Five air lines per tool changer need a seal that joins and parts at every tool change: 5,000 pieces a year.

Datum is the joint face. On the robot side the seal sits in a Ø20 pocket, 5 mm deep, around a Ø10.2 passage. The pocket is opened to Ø20.8 from 2 mm down to its floor. On the tool side it meets a 90° cone, Ø20.5 at the face, leading to another Ø10.2 passage. When locked, the two faces touch.

It seals dry air at up to 7 bar, 5 to 60 °C, with some grease about. It must stay in its pocket when the tool leaves, and a fitter must be able to change it by hand from the front. When locked, it should leave a bore of at least 9 mm.

The seal has to give as the faces close, so it is a thick ring of NBR, which stands grease. At this quantity it is moulded.

The bore is 10.2 mm, like the passage; locking squeezes it narrower, so the 9 mm is to be tested. The ring fills the pocket and stands 4 mm out. Above 1.2 mm its outside is a 45° cone parallel to the tool's, but 0.97 mm larger in radius, so locking squeezes the whole flank. The slope also lets it part without dragging.

In the pocket, the body is 20.04 mm, a light press. A bead of Ø22.04 around its lower half is squeezed into the Ø20.8 groove. It seals there and keeps the ring in when the tool pulls away. Below the bead the ring tapers inward, so it starts by thumb. The bead is also the widest place, which lets the mould part there and keeps flash off the sealing cone.

The part in FreeCAD (millimetres):

```python
"""Small port seal."""

import FreeCAD as App
import Part
from FreeCAD import Vector

EDGE = 0.5
PORT_BORE = {"G3/8": 10.2, "G1/2": 12.5}
SEAL_D = {"G3/8": 20, "G1/2": 22.5}
SEAL_LIP = 1.2
SEAL_NOSE = 4
SEAL_SEAT, SEAL_PRESS, SEAL_BEAD, SEAL_BEAD_Z = 5, 0.04, 1, -2.5  # a bead seals in the seat


def turned(profile):
    """Revolves (r, z) corners about z."""
    points = [Vector(x, 0, z) for x, z in profile]
    section = Part.Face(Part.makePolygon(points + points[:1]))
    return section.revolve(Vector(0, 0, 0), Vector(0, 0, 1), 360)


size = "G3/8"

r, bore = (SEAL_D[size] + SEAL_PRESS) / 2, PORT_BORE[size] / 2
seal = turned([(bore, -SEAL_SEAT), (r - EDGE, -SEAL_SEAT), (r + SEAL_BEAD, SEAL_BEAD_Z - EDGE), (r + SEAL_BEAD, SEAL_BEAD_Z),
               (r, SEAL_BEAD_Z + SEAL_BEAD), (r, SEAL_LIP), (r + SEAL_LIP - SEAL_NOSE, SEAL_NOSE), (bore + EDGE, SEAL_NOSE), (bore, SEAL_NOSE - EDGE)])

result = seal
Part.show(result)
```
